A mower's cutting deck is raised by a lever on each side, each with its own actuator. If one actuator lags or comes adrift, the other must lift both sides, so the two levers need a rigid link. An actuator that stops dead holds its lever fast, as its screw is self-locking; the link must then bear the full force of the other.
- Levers: 8 mm steel plates, inner faces 776 mm apart, turning about one common axis. They may be drilled for the link and welded.
- The link's centre is 112 mm from that axis; an engine fills the space on the axis itself.
- Deck weight 800 N, hung from arms 160 mm long; half of it has to cross the link.
- Each actuator pushes or pulls with up to 1500 N, at most 113 mm from the axis.
- The far arm may sag 5 mm at its end under the deck's weight.
- It swings through 52 degrees, outdoors.
- 400 a year.

Half the deck's weight on a 160 mm arm is 64 N m, and in the worst case the bar passes it on by twisting. That calls for a closed round section, so I take S235 pipe, 26.9 × 2.6 mm, sawn to length.

Its torsion modulus is 2,200 mm³, which gives 29 MPa. Under this load sag matters more than strength: over 776 mm the pipe twists 1.2 degrees, or 3.4 mm at the arm's end, inside the 5 mm allowed. A solid bar of the same diameter would twist less but weigh far more.

Strength is tried hardest when one actuator has stopped dead and the other pulls its lever down: 1500 N at 113 mm is 170 N m, and that side's half of the deck adds 64. At 234 N m the pipe carries 106 MPa, still under the 136 MPa at which S235 yields in shear. The pulled arm then runs 12 mm ahead of the locked one. It stays there, as its own screw locks too, until its actuator is run back; do that before drawing any pin.

The pipe passes through both levers and stands 2 mm proud outside. At 796 mm long it leaves a ledge for a weld all round, and the levers' spacing can be set in the jig.

The model, in build123d:

```python
"""Crossbar."""

from build123d import *

LEVER_X = 388
LEVER_T = 8
CROSSBAR_D = 26.9
CROSSBAR_WALL = 2.6
CROSSBAR_LENGTH = 2 * (LEVER_X + LEVER_T + 2)
d = CROSSBAR_D
bore = CROSSBAR_D - 2 * CROSSBAR_WALL
length = CROSSBAR_LENGTH
edge = 0

with BuildPart() as part:
    with BuildSketch():
        Circle(d / 2)
        Circle(bore / 2, mode=Mode.SUBTRACT)
    extrude(amount=length)
    if edge:
        chamfer(part.edges().filter_by(GeomType.CIRCLE), edge)

result = part.part
```
